- Closes the end of a rectangular arm tube and holds the screw that tensions a rubber track.
- Tube: 50 x 20 mm outside, 2 mm wall. Datum: the centre of its open end.
- An M8 screw runs along the tube, 15 mm off centre across the 50 mm side. Its head, 13 mm across flats, bears on the cap from outside. A 14 mm collar on the screw bears on the cap from inside, 10 mm in from the tube's end.
- Tightening presses the cap on to the tube with up to 600 N. Slackening pushes it outward, and it must stay put.
- Outdoors, in mud and water.
- 80 a year.

The screw pushes both ways, so the cap needs a face for each direction. A 6 mm flange, 50 x 20 mm like the tube, sits on the tube's end and takes the 600 N of tensioning straight into the walls. A spigot reaches 10 mm inside and gives the screw's collar its face.

The spigot is 45.5 x 15.5 mm, 0.5 mm smaller than the tube's inside. An M4 cross screw through the tube's wall enters it 5 mm in and 12 mm off centre, on the side away from the M8 screw, and holds the cap when the track is let off.

The tension screw's hole is 9 mm and leaves 3.25 mm of spigot on three sides. I mill the cap from aluminium 6061-T6, with spigot, flange and screw hole in one set-up so that they stay true to each other.

CAD program (OpenSCAD, mm):

```openscad
// Arm cap. The flange lies on the tube's end at z = 0; the spigot stands in the tube, and a cross screw holds it there.

$fn = 96;

CLEAR = [[3, 3.4], [4, 4.5], [5, 5.5], [6, 6.6], [8, 9.0], [10, 11.0]];
ARM_H = 50;
ARM_W = 20;
ARM_WALL = 2;
ARM_R = 2.5;
ARM_NOSE = 36;
TENSION_SCREW = 8;  // thread
TENSION_AT = 15;    // distance off the tube's centre
CAP_T = 6;
CAP_SPIGOT = 10;
CAP_PLAY = 0.5;
CAP_SCREW = [CAP_SPIGOT / 2 - ARM_NOSE, -12];

eps = 0.01;

module rounded_rectangle(w, h, r) {
    offset(r = r)
        square([w - 2 * r, h - 2 * r], center = true);
}

module cap() {
    difference() {
        union() {
            translate([0, 0, -CAP_T])
                linear_extrude(CAP_T)
                    rounded_rectangle(ARM_H, ARM_W, ARM_R);
            translate([0, 0, -eps])
                linear_extrude(CAP_SPIGOT + eps)
                    rounded_rectangle(ARM_H - 2 * ARM_WALL - CAP_PLAY, ARM_W - 2 * ARM_WALL - CAP_PLAY, ARM_R);
        }
        translate([TENSION_AT, 0, -CAP_T - eps])
            cylinder(d = lookup(TENSION_SCREW, CLEAR), h = CAP_T + CAP_SPIGOT + 2 * eps);
        translate([CAP_SCREW[1], 0, CAP_SCREW[0] + ARM_NOSE])
            rotate([90, 0, 0])
                cylinder(d = 4, h = ARM_W, center = true);
    }
}

cap();
```
